A hall bench stands on a low frame, and this is the frame's visible front member. Heights are from the ground, widths from the centreline.

1. Three rails, 18 mm thick, butt squarely against its rear face at 0 and 499 mm either side. They stand from 5 to 70 mm high.
2. Each rail's end is bored for a cam bolt at 53.5 mm and an 8 mm dowel at 21.5 mm high.
3. Two steel brackets lie against the rear face at 256 mm either side, their holes 53 mm high.
4. The bench floor lies on top at 70 mm and reaches 14 mm forward of the rear face.
5. Shoes kick it with up to 300 N, and the ground is mopped.
6. No fixing may show from the front.

Yearly need: 20,000.

A kick midway between two rails bends the board over 481 mm: 300 × 481 / 4 = 36 Nm. On a section 65 mm high and 18 mm thick that is about 10 MPa, roughly half of what MDF bears.

The board is 1,016 mm long, so it covers the outer rails' ends and finishes flush with their outer faces. It matches their 65 mm height and hangs 5 mm clear of the wet ground. Varnish seals it.

All eight holes are in the rear face and blind. Three 5 mm pilots take the cam bolts and three 8 mm holes the dowels, all 12 mm deep, leaving 6 mm behind the visible face. Two 2.5 mm pilots serve the brackets. It needs only sawing and boring from one side.

The model, in CadQuery:

```python
"""Front plinth, drawn lying on its rear face about its own middle.

x runs along the board from the centreline, y is up, with y = 0 at 37.5 mm above the ground, and +z is the visible front.
"""

import cadquery as cq

BOARD = 18
WIDTH = 990
PLINTH_H = 65
PLINTH_OUT = 13
SIDE_X = (WIDTH - BOARD) / 2
PLINTH_X = SIDE_X + PLINTH_OUT
FRONT_PLINTH_L = WIDTH + 2 * PLINTH_OUT
PIN_PILOT = 5
DOWEL_D = 8
FACE_DEPTH = 12
GRID = 32
TIP_ROOM = 0.5
SMALL_PILOT = 2.5
PAN_SHORT = 15
STRIP_T = 3
ANGLE_HOLE = 17
UPRIGHTS = LEFT, MIDDLE, RIGHT = -1, 0, 1


def around(middle, *steps):
    return [middle + way * step for step in steps for way in (-1, 1)]


PLINTH_LOW, PLINTH_HIGH = around(0, GRID / 2)
PINS = [(h * PLINTH_X, PLINTH_HIGH) for h in UPRIGHTS]
DOWELS = [(h * PLINTH_X, PLINTH_LOW) for h in UPRIGHTS]
PAN_SCREWS = [(x, PLINTH_H / 2 - ANGLE_HOLE) for x in around(0, 8 * GRID)]
BORES = [
    (PIN_PILOT, FACE_DEPTH, PINS),
    (DOWEL_D, FACE_DEPTH, DOWELS),
    (SMALL_PILOT, PAN_SHORT - STRIP_T + TIP_ROOM, PAN_SCREWS),
]

length = FRONT_PLINTH_L
width = PLINTH_H
thickness = BOARD

board = cq.Workplane("XY").box(length, width, thickness)

# blind holes in the back of the plinth
back = cq.Workplane("XY", origin=(0, 0, -thickness / 2))
for d, depth, mouths in BORES:
    board = board.cut(back.pushPoints(mouths).circle(d / 2).extrude(depth))

result = board
```
